- This bar joins the single lifting post of an underwater robot to two cross beams. Twenty a year.
- The post stands at the bar's centre (datum). Its stem is 28 mm across, with a 16 mm tenon, and it is stainless steel.
- The beams cross underneath at 96 mm either side of the datum. Each is 50.8 mm wide and has two M8 threads, 13 mm either side of the centreline.
- Load: 3500 N straight up at the post.
- Room: a pocket in the cover, about 248 × 54 × 18 mm, closes over the bar.
- Sea water, with spray and drying between dives.

The bar is a short bridge with the lift in its middle. Between beams 192 mm apart, 3500 N gives at most 168 N m. The tenon's hole takes 16 mm out of the width just there, so a section of 50.8 × 15.875 mm sees 115 MPa. Annealed 316 yields at about 200.

Stainless lets the post be welded on, round its foot and its tenon, without a joint that can work loose. It also matches the post's metal.

The length of 242.8 mm covers both beams to their outer edges. The four M8 screws are countersunk, since the cover's pocket leaves only about 2 mm above the bar.

Flat bar has this section as bought, so it only needs sawing and drilling, then passivating after the weld.

CAD program (CadQuery, mm):

```python
"""Spine."""

import cadquery as cq

BEAM_W = 50.8
BEAM_T = 15.875
TOP_BEAM_X = 96
SPINE_L, SPINE_SCREW_Y = 2 * TOP_BEAM_X + BEAM_W, 13
STUD_D = 16
CLEAR = {3: 3.4, 4: 4.5, 5: 5.5, 6: 6.6, 8: 9, 10: 11, 16: 16.5}
SINK = {5: 11.2, 6: 13.44, 8: 17.92}  # ISO 10642 heads


def grid(width, height):
    return [(a * width / 2, b * height / 2) for a, b in ((1, 1), (-1, 1), (-1, -1), (1, -1))]


SPINE_SCREWS = grid(2 * TOP_BEAM_X, 2 * SPINE_SCREW_Y)


def make_spine():
    return (
        cq.Workplane("XY")
        .box(SPINE_L, BEAM_W, BEAM_T)
        .faces(">Z")
        .workplane()
        .hole(STUD_D)
        .pushPoints(SPINE_SCREWS)
        .cskHole(CLEAR[8], SINK[8], 90)
    )


result = make_spine()
```
